Four AA cells in a toy are wired in series, and this part joins the plus pole of one to the minus end of the next, carrying up to 1.5 A. Its datum is the point midway between the two cells' axes, which lie at x ±7.6 against the bay's end wall; the ceiling is 7.5 mm above with a 0.8 mm corner radius, the door 7.5 mm below, the stems of the holding hooks start at x ±14.6, and the hooks leave a 0.43 mm gap to the wall from x ±13.3 outward. At two of the three places in each toy, one end has no stem but the bay's side wall, 15.2 mm from the datum, with a 0.8 mm radius in the corner too; the hook there starts at 12.9 mm. The slots are open toward the door, and a drop of glue keeps the part from sliding out with a cell. A coil spring, 5 mm outside and 4.1 mm inside, is soldered on at the minus end and presses with about 5 N; 450,000 are needed a year, for use in homes where cells may stay in for months.

A 0.43 mm gap and a plain flat shape call for sheet: 0.38 mm steel DC01, stamped, with nickel against corrosion and for soldering. The plate is 28.8 by 13.4 mm. That puts its upper edge 6.7 mm above the datum, just where the ceiling's corner radius begins, and its ends 0.2 mm short of the hooks' stems, or just where the side wall's corner radius begins, so it slides in flat against the wall.

Each cell has a pip 0.8 mm high, 2.4 mm across the top and 4 mm at its base, with 45° sides that the sheet can follow. At one end it meets the plus pole on a small area. At the other its base fits inside the 4.1 mm spring and centres it for soldering. As both pips are the same, either end can take the spring. Corners of 0.5 mm radius keep the plate from catching in its slot.

The part in CadQuery (millimetres):

```python
"""Bridge contact."""

import cadquery as cq

CELL_PITCH = 15.2
BAY_WALL = 1.6
BAY_R = BAY_WALL / 2
CONTACT_T, CONTACT_H, PIP_D, PIP_H = 0.38, 13.4, 2.4, 0.8  # the plates end where the bay's corner radii begin
CONTACT_W = CELL_PITCH - 2 * BAY_R

BRIDGE_PIPS = [(-CELL_PITCH / 2, 0), (CELL_PITCH / 2, 0)]
CONTACT_R = 0.5

cone = cq.Solid.makeCone(PIP_D / 2 + PIP_H, PIP_D / 2, PIP_H)
pips = cq.Workplane("XY").pushPoints(BRIDGE_PIPS).eachpoint(lambda loc: cone.moved(loc))

result = (
    cq.Workplane("XY")
    .rect(CELL_PITCH + CONTACT_W, CONTACT_H)
    .extrude(CONTACT_T)
    .edges("|Z")
    .fillet(CONTACT_R)
    .union(pips.translate((0, 0, CONTACT_T)))
    .cut(pips)
)
```
